We need the cover plate over a cart's battery bay. It is also the middle of the load deck, and 20 t may stand on one square metre of it.

From the bay's centre, x across and y along:
- Two beams carry it, their inner faces at x ±550, with M10 threads at (±590, ±300).
- Fixed deck plates, 12 mm higher than the beams, begin at x ±620 and y ±505. The top must be level with them.
- Charging gas needs a 10 mm gap along both y edges.
- Seven ribs, 15 thick, are welded below at 155 pitch in y, one of them in the middle.
- A rubber mat is screwed on top with M8 at x ±280 and ±530, y ±390.

With its ribs it weighs about 200 kg and is lifted off by crane. 60 a year.

Level with its neighbours means 12 mm plate, and the ribs make that enough. Between them 140 is clear. At 0.196 MPa the plate bends to about 13 MPa.

I cut it from S235 to 1,234 × 990. That leaves 3 at the sides, the full 10 gas gap at the other two edges, and 67 of bearing on each beam. The corners are rounded to 12.

Four countersunk holes take M10 screws, so that no head stands up under the mat. Eight M8 threads hold the mat. For lifting, two M12 threads take eyebolts at (450, 80) and (-450, -80). The line between them passes through the centre, so the hatch hangs level along it, and both fall between ribs. The mat has to come off first.

CAD program (OpenSCAD, mm):

```openscad
// Hatch.

$fn = 96;
eps = 0.01;

MAT_STRIP = 1000;
DECK_T = 12;
HATCH_MAT_SCREWS = [for (s = [-1, 1], x = [280, 530], y = [-390, 390]) [s * x, y]];
HATCH_X = 620;
HATCH_GAP = 3;
VENT_GAP = 10;
BAY_Y = (MAT_STRIP + VENT_GAP) / 2;
HATCH_SCREW = [590, 300];
HATCH_SINK = 22.4;
HATCH_EYES = [[450, 80], [-450, -80]];
CLEAR_M10 = 11;  // ISO 273


// Round holes in the sketch.
module holes(places, d) {
    for (p = places)
        translate(p) circle(d = d);
}

// Through hole with a 90 degree countersink, its top face at z = 0.
module countersunk_hole(d, sink, depth) {
    translate([0, 0, -depth - eps])
        cylinder(d = d, h = depth + 2 * eps);
    translate([0, 0, -sink / 2])
        cylinder(r1 = 0, r2 = sink / 2 + eps, h = sink / 2 + eps);
}

// Lies flush on the beams over the battery, and bears 20 t on a square metre; two M12 holes take lifting eyes
// Charging gas leaves by the gap at each long edge and the seam between the mats above it, 8 wide and 1,100 long between the beams: 176 cm2 in all, where EN 62485-3 asks 163
module hatch() {
    difference() {
        linear_extrude(DECK_T)
            difference() {
                offset(r = DECK_T)
                    square([2 * (HATCH_X - HATCH_GAP - DECK_T), 2 * (BAY_Y - VENT_GAP - DECK_T)], center = true);
                holes(HATCH_MAT_SCREWS, 8);
                holes(HATCH_EYES, 12);
            }
        for (x = [-1, 1], y = [-1, 1])
            translate([x * HATCH_SCREW[0], y * HATCH_SCREW[1], DECK_T])
                countersunk_hole(CLEAR_M10, HATCH_SINK, DECK_T);  // ISO 10642 M10
    }
}

hatch();
```
